A pair of mitre gears in a tracked robot's drive runs in grease, between two side plates 53 mm apart. This part closes the space round them against grit and keeps the grease in. Datum: the cross shaft's axis, with the motor mount toward +x.

- Round the shaft, each side plate carries a boss 32.5 mm in diameter and 6.5 mm high.
- The gear on the shaft is 31 mm over its teeth.
- The motor mount is 42 mm high (y from -21 to +21) and reaches from x = 17.3 to 28.3. Its upper and lower faces each have two M2.5 threads at x = 22.8, 12 mm either side of the middle.
- On the -x side a pulley of 49.8 mm radius turns about a parallel axis 67.5 mm away.
- No load but the grease. Joints may be bedded in sealant.
- 20 a year.

The pulley decides the thickness. It leaves 67.5 - 49.8 = 17.7 mm from the shaft's axis, and the bosses already take 16.25. A band of 0.5 mm sheet, 16.3 mm in inside radius, lies on the bosses and ends at 16.8. That leaves 0.9 mm to the pulley and 0.8 mm to the gear's teeth.

Stainless 304 needs no coating at this thickness. The blank is a laser-cut strip; its middle is rolled and its two ends are set on the brake. From the round nose both sides flare at about 14 degrees to the height of the motor mount, then lie flat on it for its full 11 mm. Each end has two 2.9 mm holes for the M2.5 screws.

The band is 52.8 mm wide. The 0.1 mm left at each side plate lets it slide in, and sealant fills it.

CAD program (OpenSCAD, mm):

```openscad
// Mitre cover. Rolled about the cross shaft, which is its z; its two ends lie on the motor mount, toward +x.

$fn = 192;

CLEAR_2_5 = 2.9;
BEARING_6804 = [20, 32, 7];
TRACK_GAP = 53;
CROSS_BOSS_D = 32.5;
MITRE_SEAT = 17.3;
MOUNT_H = 42;
MOUNT_WALL = 4;
MOUNT_T = BEARING_6804[2] + MOUNT_WALL;
BAND_T = 0.5;
BAND_W = TRACK_GAP - 0.2;
BAND_R = CROSS_BOSS_D / 2 + 0.05;
BAND_SCREWS = 24;

BAND_HEEL = [MITRE_SEAT, MOUNT_H / 2 - BAND_T];
BAND_END = MITRE_SEAT + MOUNT_T;

eps = 0.01;

// Nose round the cross boss, flaring out to the heels and on along the mount to x = end.
module outline(grow, end) {
    hull() {
        circle(r = BAND_R + grow);
        for (side = [-1, 1])
            translate([BAND_HEEL[0], side * BAND_HEEL[1]])
                circle(r = BAND_T + grow);
        translate([MITRE_SEAT, -MOUNT_H / 2 - grow])
            square([end - MITRE_SEAT, MOUNT_H + 2 * grow]);
    }
}

module band() {
    difference() {
        linear_extrude(height = BAND_W, center = true)
            difference() {
                outline(BAND_T, BAND_END);
                outline(0, BAND_END + eps);
            }
        for (i = [-1, 1])
            translate([BAND_END - MOUNT_T / 2, 0, i * BAND_SCREWS / 2])
                rotate([90, 0, 0])
                    cylinder(d = CLEAR_2_5, h = 2 * MOUNT_H, center = true);
    }
}

band();
```
